- Joins one propeller of a small bait boat to the coupling of its motor. 6,000 a year.
- Positions run forward from the aft face of the propeller's hub, in mm.
- Propeller: hub from 0 to 22, bore 4.1, held from astern by an M4 self-locking nut 5 high.
- Drive collar: 22 to 26.8, bore 4.1, held by a 1.5 spring pin across the shaft at 24.4.
- Plain bushes with a bore of 4: 27 to 35, and 78 to 86.
- Lip seal for a 4 mm shaft: 75 to 78.
- Motor coupling: 87 to 94, bore 4, with a set screw.
- Loads: 0.05 N m at most, 4.5 N of thrust, and about 600 N of clamping between nut and pin.
- Runs at 4,750 rpm, in lake water or grease aft of the seal.

The shaft stands in lake water and runs in plain bushes, so it is 316 stainless, turned from 4 mm bar and ground to 3.95 mm. That leaves 0.05 mm of play in the bushes.

It is 100 mm long, from 6 mm aft of the hub to the end of the coupling's bore at 94. The M4 thread is 9 mm long: it stands 1 mm out of the nut and runs 3 mm into the hub, so the nut clamps the hub before it runs out of thread. The first 11 mm keep the full 4 mm.

A 1.5 mm hole for the pin crosses the shaft 30.4 mm from its aft end. This is the weakest section: 600 N on the remaining 6.5 mm² gives 92 N/mm², and torsion adds about 6 N/mm². Both are low for this steel. The hole is drilled in a jig before grinding, so grinding takes off its burr. Chamfers of 0.5 mm lead the nut onto the thread, and the fore end through bushes and seal.

The part in FreeCAD (millimetres):

```python
"""Propeller shaft. Ground shaft; z runs forward from its threaded end, M4."""

import FreeCAD as App
import Part
from FreeCAD import Vector

SHAFT_D = 3.95
SHAFT_Y = 41
SHAFT_L = 100
SHAFT_THREAD_L = 9
BUSH_BORE = 4
SHAFT_CHAMFER = 0.5
PROP_Y = 47
HUB_L = 22
DOG_L = 4.8
DRIVE_PIN, DOG_Y = (1.5, 8), PROP_Y + HUB_L  # a spring pin goes through collar and shaft
DRIVE_PIN_Y = DOG_Y + DOG_L / 2

r, c = BUSH_BORE / 2, SHAFT_CHAMFER
points = [
    (0, 0),
    (r - c, 0),
    (r, c),
    (r, SHAFT_THREAD_L + 2),
    (SHAFT_D / 2, SHAFT_THREAD_L + 2),
    (SHAFT_D / 2, SHAFT_L - c),
    (r - c, SHAFT_L),
    (0, SHAFT_L),
    (0, 0),
]
profile = Part.Face(Part.makePolygon([Vector(x, 0, z) for x, z in points]))
shaft = profile.revolve(Vector(0, 0, 0), Vector(0, 0, 1), 360)

pin_hole = Part.makeCylinder(
    DRIVE_PIN[0] / 2, 2 * SHAFT_D, Vector(-SHAFT_D, 0, DRIVE_PIN_Y - SHAFT_Y), Vector(1, 0, 0)
)
shaft = shaft.cut(pin_hole)

result = shaft
Part.show(result)
```
